An alternator's shaft fan should draw its cooling air through the machine, not round the edges of its own blades. A fixed shroud is missing between fan and windings.

Positions count from the front end of the stator's barrel, positive to the rear.

- Fan: the blades' rear edges turn at -36 and reach 714 mm across.
- Barrel: bore 798 mm, with three 6.6 mm screw holes through its wall at 52, evenly spaced, the first at the top.
- The front cover's spigot reaches into the barrel to 8 and has a bore of 776 mm there.
- The windings start at 10 and are 670 mm across. Air also arrives outside them, from ducts behind the core.
- The rotor, 494 mm across its poles, is threaded in from the front after the shroud is fitted.
- The fan turns at 1,800 rpm and must not touch.
- 100 a year.

Every neighbour is round, so the shroud is a body of revolution. It is spun from a 3.04 mm ring blank of DC01, a soft steel that forms well. At 100 a year a spinning former costs far less than press tools.

A flat face stands 4 mm behind the blades, close enough to keep air from slipping back past them. Its eye is 510 mm across, so the poles pass with 8 mm to spare all round. The fan then draws through the eye, from the bore and from the ducts behind the core.

From the face a cone widens to the barrel. It passes inside the front cover's spigot with about 4.5 mm of radial room. The air from the outer ducts turns inward between this cone and the windings.

A skirt 36 mm long, with 0.4 mm of play in the bore, centres the part. Spinning alone holds such a diameter only to about 1 mm, so the skirt is spun a little large and its outside is then turned to 797.6 mm. Three M6 threads in it take screws from outside the barrel. Paint protects it from damp air.

The model, in CadQuery:

```python
"""Air baffle. x runs to the rear along the shaft's axis, and z is up; the front end of the barrel lies at x = 340."""

import math

import cadquery as cq


def bolt_circle(x, diameter, count, start):
    """Points round the x axis, from a start angle."""
    angles = [math.radians(start + 360 * k / count) for k in range(count)]
    return [cq.Vector(x, diameter / 2 * math.cos(a), diameter / 2 * math.sin(a)) for a in angles]


SHEET = 3.04
Z = cq.Vector(0, 0, 1)
BARREL_D = 820
BARREL_BORE = 798
ROTOR_FAN_X = (220, 229)
ROTOR_FAN_W, BAFFLE_GAP, BAFFLE_EYE, BAFFLE_FACE = 75, 4, 510, 716  # the poles pass through the air baffle's eye
BAFFLE_X, BAFFLE_SKIRT_X, BAFFLE_PLAY, BAFFLE_BEND = ROTOR_FAN_X[1] + ROTOR_FAN_W + BAFFLE_GAP, (372, 408), 0.4, 12
AIR_BAFFLE_SCREWS = [(p, cq.Vector(0, p.y, p.z).normalized()) for p in bolt_circle(392, BARREL_D, 3, 90)]


def outline(corners):
    """A sketch through corners (u, v), or (u, v, radius) where rounded."""
    points = [c[:2] for c in corners]
    shape = cq.Sketch().polygon(points + points[:1])
    for u, v, *radius in corners:
        if radius:
            shape = shape.reset().vertices(cq.selectors.NearestToPointSelector((u, v, 0))).fillet(radius[0])
    return shape.reset()


def folded(path, t, radius):
    """The section of bent sheet. The path runs along one face, with the metal on its left."""
    points = [cq.Vector(*p) for p in path]
    runs = [(b - a).normalized() for a, b in zip(points, points[1:])]
    face, back = [], []
    for p, before, after in zip(points, [runs[0], *runs], [*runs, runs[-1]]):
        q = p + Z.cross(before + after) * (t / (1 + before.dot(after)))
        turn = before.cross(after).z
        radii = ((), ()) if abs(turn) < 1e-6 else ((radius + t,), (radius,)) if turn > 0 else ((radius,), (radius + t,))
        face.append((p.x, p.y, *radii[0]))
        back.append((q.x, q.y, *radii[1]))
    return outline(face + back[::-1])


def air_baffle_line():
    """(x, radius) of the side toward the fan, from the eye to the rim."""
    skirt = (BARREL_BORE - BAFFLE_PLAY) / 2
    return [(BAFFLE_X, BAFFLE_EYE / 2), (BAFFLE_X, BAFFLE_FACE / 2), *[(x, skirt) for x in BAFFLE_SKIRT_X]]


baffle = (
    cq.Workplane("XY")
    .placeSketch(folded(air_baffle_line()[::-1], SHEET, BAFFLE_BEND))
    .revolve(360, (0, 0, 0), (1, 0, 0))
)
for p, way in AIR_BAFFLE_SCREWS:
    screw_hole = cq.Workplane(cq.Plane(origin=p, xDir=(1, 0, 0), normal=way)).circle(6 / 2).extrude(20, both=True)
    baffle = baffle.cut(screw_hole)

result = baffle
```
